- Raises and lowers a reference weight in a balance by pushing on a lever's tongue; 3,000 a year, no grease.
- Datum: the shaft's axis and a bracket cheek; distances run along the shaft from the cheek.
- Turns on a ⌀6.35 shaft, between the cheek and a sleeve that ends at 35.2 mm.
- Pinion: nylon, 17 teeth, module 1, 20°, from 8.5 to 14.5 mm, centres 25.5 to 25.8. The wheel turns at half its speed.
- Steel tongue: 26 to 42 mm along. Half a turn moves its top from 13 to 9 mm below the axis.
- The tongue presses up with 18 N for months while parked, and 225 N in a knock. With the motor off it must not turn the wheel.
- Light sensor: slot 3.4 mm wide, 12.75 mm below the axis, open from 3.5 to 8 mm; it must tell the two positions apart.
- Bracket floor 21.5 mm below the axis.

The tongue's two heights fix the cam: an eccentric of 11 mm radius with 2 mm of throw. Parked, its farthest point is on the tongue and the force passes through the axis, so the load has no lever to turn it.

I mould eccentric, gear and sensor flag as one piece in acetal, which slides dry on steel and creeps little. The gear has 34 teeth, 3 mm wide. A solid eccentric 22 mm thick would sink and go out of round, so it is a cup with 2 mm walls, cored from the gear's side. A 2.2 mm rib joins hub and wall exactly where the parked load bears.

The eccentric runs to 35 mm from the cheek and so meets the tongue over 9 mm. The flag is half a ring, 1.5 mm thick, between radii of 12 and 13.5 mm: it blocks the light for one half turn and clears it for the other, so an edge marks each stop. Natural or white acetal 1.5 mm thick would let through part of the infrared that such sensors commonly use, and the two positions could be confused: the wheel must be moulded in black acetal, coloured with carbon black.

The part in build123d (millimetres):

```python
"""Cam wheel. Gear, eccentric and sensor flag in one; z runs along the shaft toward the cheek, which is at z = 54, and the eccentric points to -y, which is down when parked."""

from math import acos, cos, pi, radians, sin, tan
from build123d import *

DRAFT = 1
CAM_R, CAM_THROW, CAM_X, GEAR_X, FLAG_R, FLAG_X = 11, 2, 19, (41, 44), (12, 13.5), 49.5
CAM_WALL, CAM_ROOT_R, CAM_CORE_R = 2, 0.9, 0.7
MODULE = 1
WHEEL_TEETH = 34
MESH_ANGLE = 115
BACKLASH = 0.25
CHEEK_X = (-37.3, 54)
SHAFT_D = 6.35


def peg(d, z0, z1, draft=DRAFT):
    """A drafted round boss or core pin: d across at z0, narrowing toward z1."""
    way = Plane((0, 0, z0), z_dir=(0, 0, 1 if z1 > z0 else -1))
    return Solid.make_cone(d / 2, d / 2 - abs(z1 - z0) * tan(radians(draft)), abs(z1 - z0), way)


def block(face, z0, z1, draft=DRAFT):
    """A drafted prism: the face lies at z0 and narrows toward z1."""
    prism = Solid.extrude(Pos(Z=z0) * face, (0, 0, z1 - z0))
    sides = prism.faces().filter_by(lambda f: abs(f.normal_at().Z) < 0.5)
    return prism.draft(sides, Plane((0, 0, z0), z_dir=(0, 0, z1 - z0)), draft)


def rounded(width, depth, radius, at=(0, 0)):
    with BuildSketch(mode=Mode.PRIVATE) as sketch:
        with Locations(at):
            RectangleRounded(width, depth, radius)
    return sketch.face()


def creases(part, z0, z1):
    """The sharp edges between two heights."""
    normals = {}
    for face in part.faces():
        for edge in face.edges().filter_by_position(Axis.Z, z0 - 0.01, z1 + 0.01):
            normals.setdefault(edge, []).append(face.normal_at(edge @ 0.5))
    return [edge for edge, sides in normals.items() if sides[0].get_angle(sides[-1]) > 35]


TOP = (0, 0, 1)


def between(x, y, radius=1):
    return rounded(x[1] - x[0], y[1] - y[0], radius, (sum(x) / 2, sum(y) / 2))


def gear(teeth):
    """Involute outline, 20 degrees, with a tooth on +x."""
    pitch = MODULE * teeth / 2
    base, root, tip = pitch * cos(radians(20)), pitch - 1.25 * MODULE, pitch + MODULE
    involute = lambda r: tan(acos(base / r)) - acos(base / r)
    half = lambda r: (pi * MODULE - BACKLASH) / 4 / pitch + involute(pitch) - involute(max(r, base))
    at = lambda r, angle: (r * cos(angle), r * sin(angle))
    with BuildSketch(mode=Mode.PRIVATE) as sketch:
        with BuildLine():
            for k in range(teeth):
                a, step = 2 * pi * k / teeth, 2 * pi / teeth
                for s in (-1, 1):
                    Line(at(root, a + s * half(root)), at(base, a + s * half(base)))
                    ThreePointArc(*[at(r, a + s * half(r)) for r in (base, pitch, tip)])
                Line(at(tip, a - half(tip)), at(tip, a + half(tip)))
                Line(at(root, a + half(root)), at(root, a + step - half(root)))
        make_face()
    return sketch.face()


(g0, g1), floor, end, eccentric = GEAR_X, CAM_X + CAM_WALL, CHEEK_X[1] - 0.3, Pos(Y=-CAM_THROW)
with BuildPart() as wheel:
    extrude(Pos(Z=g0) * Rot(Z=MESH_ANGLE) * gear(WHEEL_TEETH), g1 - g0, dir=TOP)
    add(eccentric * peg(2 * CAM_R + 0.25, g0, CAM_X, 0.5))
    with BuildPart():
        add(peg(2 * FLAG_R[1], g1, FLAG_X))
        add([peg(2 * FLAG_R[0], FLAG_X, g1), block(between((0, 20), (-20, 20)), FLAG_X, g1)], mode=Mode.SUBTRACT)
    web = wheel.faces().filter_by(Plane.XY).filter_by_position(Axis.Z, g0 - 0.1, g1 + 0.1)
    fillet([edge for face in web for root in face.inner_wires() for edge in root.edges()], CAM_ROOT_R)
    with BuildPart(mode=Mode.SUBTRACT) as hollow:  # cored from the gear's side, round the hub and a rib under the parked weight
        add(eccentric * peg(2 * (CAM_R - CAM_WALL), g1, floor, 0.5))
        add([peg(SHAFT_D + 4.2, floor, g1, 0.5), block(between((-1.1, 1.1), (-CAM_THROW - CAM_R, 0), 0.4), floor, g1, 0.5)], mode=Mode.SUBTRACT)
        fillet(creases(hollow.part, floor, g0), CAM_CORE_R)
    add(peg(SHAFT_D + 3.6, g1, end, 0.5))
    add([peg(SHAFT_D + 0.6, CAM_X, g0, 0.5), peg(SHAFT_D + 0.42, end, g0, 0.5)], mode=Mode.SUBTRACT)

result = wheel.part
```
